Design the wall that closes each end of a small rover's lower hull against dust and splashes. We need four a year.

Heights are from the hull's floor. The hull is a folded channel, 293.9 mm wide inside, with 4 mm inside bends. Its top flanges have their undersides at 91.4 mm and leave a 244 mm opening between them. The box above closes that opening at 94.5 mm.

The wall slides in along the hull. On the way it passes nuts 8 mm across that stand 2 mm out from the side walls, at heights of 15.5 and 55.5 mm, and others that hang 2 mm below the flanges.

Each side wall has two 4.5 mm holes for M4 screws, at heights of 35.5 and 73.5 mm, 13 mm behind the sealing face. A foam frame on that face covers gaps of up to 5 mm at the edges. The only load is the foam's push.

The foam does the sealing, so this can be a light plate that holds it square. I laser it from 1.21 mm 5052 sheet, fold it and paint it.

The way in decides the outline. Full-height side flanges would hit the nuts on the hull's walls, so each side has two separate tabs, 24 mm high and centred on the screw heights. They pass the wall nuts with at least 2 mm to spare. Between the tabs the web stops 5 mm short of the walls, which the foam covers.

At the top the web has shoulders. The outer parts end 1 mm below the hanging nuts, while a 242 mm wide middle part rises between the flanges to 1 mm under the box. The floor gap is also 1 mm.

The tabs reach 22 mm back from the face. Each has a 5.4 mm hole for an M4 clinch nut, because 1.21 mm of aluminium is too thin to tap. The screws then go in from outside the hull.

Over their outer faces the tabs measure 293.4 mm before painting. At 293.9 mm, the same as the hull's inside, the painted wall would have no room to slide, so I take 0.25 mm off each side; the screws then draw the tabs out to the hull's walls.

The model, in CadQuery:

```python
"""Bulkhead. Its tabs and shoulders pass the hull's clinch nuts as it slides in.

The sealing face lies on y = 0, and z = 0 is 54.5 mm above the hull's floor.
"""

import cadquery as cq

SIDES = (-1, 1)
LIGHT = 1.21
THIN_R = 2
THICK, THICK_R = 3.04, 4
CLINCH = {3: (4.2, 6.3, 1.5), 4: (5.4, 7.9, 2), 5: (6.4, 8.7, 2)}  # hole, body diameter, body height
HULL_X = 150
HULL_Z = 61.5
BOX_Z = 159
HULL_FLANGE_X = 122
BULKHEAD_Z = 119
BULKHEAD_TAB = 24
BULKHEAD_LEG = 22
BULKHEAD_SCREW = 13
BULKHEAD_ROWS = 19
BULKHEAD_GAP = 1
BULKHEAD_PLAY = 0.25  # between each side's tabs and the hull's wall, for the paint and the slide
FLOOR_Z = HULL_Z + THICK


def block(half, radius):
    """A block as long as a tab is wide, with its two lower edges rounded."""
    return (
        cq.Workplane("XY")
        .box(2 * half, BULKHEAD_LEG, BULKHEAD_TAB, centered=(True, False, True))
        .edges("|Z and <Y")
        .fillet(radius)
    )


side = HULL_X - THICK - BULKHEAD_PLAY
section = block(side, THIN_R + LIGHT).cut(block(side - LIGHT, THIN_R).translate((0, LIGHT, 0)))

# the web ends 1 mm short of the hull's floor and the box
web = cq.Workplane("XZ", origin=(0, 0, FLOOR_Z + BULKHEAD_GAP - BULKHEAD_Z))
bulkhead = cq.Workplane("XY")
for half, top in ((HULL_X - THICK - THICK_R - 1, BOX_Z - THICK - CLINCH[4][2]), (HULL_FLANGE_X - 1, BOX_Z)):
    height = top - FLOOR_Z - 2 * BULKHEAD_GAP
    plate = web.center(0, height / 2).rect(2 * half, height).extrude(-LIGHT)
    bulkhead = bulkhead.union(plate) if bulkhead.solids().size() else plate

for s in SIDES:
    bulkhead = bulkhead.union(section.translate((0, 0, s * BULKHEAD_ROWS)))

screws = (
    cq.Workplane("YZ")
    .pushPoints([(BULKHEAD_SCREW, s * BULKHEAD_ROWS) for s in SIDES])
    .circle(CLINCH[4][0] / 2)
    .extrude(HULL_X, both=True)
)

result = bulkhead.cut(screws)
```
